- Left wall of a coil winder's steel cabinet, through which fitters service the drives without lifting the top.
- Measured from the bench at the front edge, y back and z up, in mm.
- It closes the end of a folded hood with corners at (0, 30), (5, 172), (560, 250) and (560, 30). The hood's bends are 3.8 in outside radius. The cabinet's floor meets it inside at z 32 to 34.
- To be reached from outside: a power supply and two drivers, y 147 to 480, the drivers' plugs from z 56 up; four motor clamp screws, y 352 to 424, z 126 to 198.
- A removable flat cover has six M4 screws: y 123, 310 and 497 at z 49, and the same y at z 173.5, 199.8 and 226.
- Dry workshop; 200 a year, without press dies.

Two groups of parts must be reached through this wall: supply and drivers low down along most of its length, and motor screws high up toward the rear.

It is a flat 1.9 mm DC01 sheet, laser-cut, welded to hood and floor and powder coated with the cabinet.

- The opening runs from y 130 to 490, so it passes the row of devices by 17 in front and 10 behind. Its lower edge is at z 56, where the plugs begin.
- Its upper edge rises at 8° with the cabinet's top, from z 167 to 218. A level edge at 167 would hide the motor's upper screws at 189 and 198.
- The cover's screws stand 7 outside the opening, in clinch nuts. An M4 thread cut in the sheet would have 1.9/0.7 = 2.7 turns, too few for a cover that is often removed.
- The outer corners are rounded to 3.8, so they follow the hood's bends and leave no points to grind off.

The part in FreeCAD (millimetres):

```python
"""Service side, drawn flat: x is the brief's y, y is its z, and z runs from the outer face into the cabinet."""

import math
import FreeCAD as App
import Part
from FreeCAD import Vector


def polar(length, angle, start=(0, 0)):
    return (start[0] + length * math.cos(math.radians(angle)), start[1] + length * math.sin(math.radians(angle)))


GAUGE_14 = 1.9
CLINCH = {3: (4.2, 6.3, 1.5), 4: (5.4, 7.9, 2), 5: (6.4, 8.7, 2), 6: (8.7, 11, 4)}  # hole, body, height
DEPTH = 560
FRONT_H = 142
FOOT_H = 30
LEAN, SLOPE = 2, 8
SHEET = GAUGE_14
BROW = polar(FRONT_H, 90 - LEAN, (0, FOOT_H))  # y, z of the front top edge
REAR_TOP = BROW[1] + (DEPTH - BROW[0]) * math.tan(math.radians(SLOPE))
COVER_LAP = 14
SIDE_HATCH_Y, HATCH_SILL, SIDE_HATCH_BROW = (130, 490), 56, 22  # opening in the left wall: its ends, its lower edge, and how far its upper edge lies below the cabinet's top


def prism(points, height, radius):
    """Plate with the given corners, rounded to the radius."""
    corners = [Vector(x, y, 0) for x, y in points]
    plate = Part.Face(Part.makePolygon(corners + corners[:1])).extrude(Vector(0, 0, height))
    upright = [e for e in plate.Edges if e.BoundBox.ZLength > height / 2]
    return plate.makeFillet(radius, upright)


SIDE_CORNERS = [(DEPTH, FOOT_H), (DEPTH, REAR_TOP), BROW, (0, FOOT_H)]


def side_hatch(lap=0):
    """Corners of the opening in the left wall, or of an outline that much larger. Its upper edge follows the cabinet's top."""
    ys, rise = (SIDE_HATCH_Y[0] - lap, SIDE_HATCH_Y[1] + lap), math.tan(math.radians(SLOPE))
    sill = [(y, HATCH_SILL - lap) for y in ys]
    return sill + [(y, REAR_TOP - (DEPTH - y) * rise - SIDE_HATCH_BROW + lap) for y in ys[::-1]]


SIDE_COVER_SCREWS = side_hatch(COVER_LAP / 2)
SIDE_COVER_SCREWS += [(sum(SIDE_HATCH_Y) / 2, (a[1] + b[1]) / 2) for a, b in (SIDE_COVER_SCREWS[:2], SIDE_COVER_SCREWS[2:])]


def make_cabinet_side():
    return prism(SIDE_CORNERS, SHEET, 2 * SHEET)


def make_service_side():
    hatch = prism(side_hatch(), SHEET, 6)
    holes = [Part.makeCylinder(CLINCH[4][0] / 2, SHEET, Vector(x, y, 0)) for x, y in SIDE_COVER_SCREWS]
    return make_cabinet_side().cut([hatch] + holes)


result = make_service_side()
Part.show(result)
```
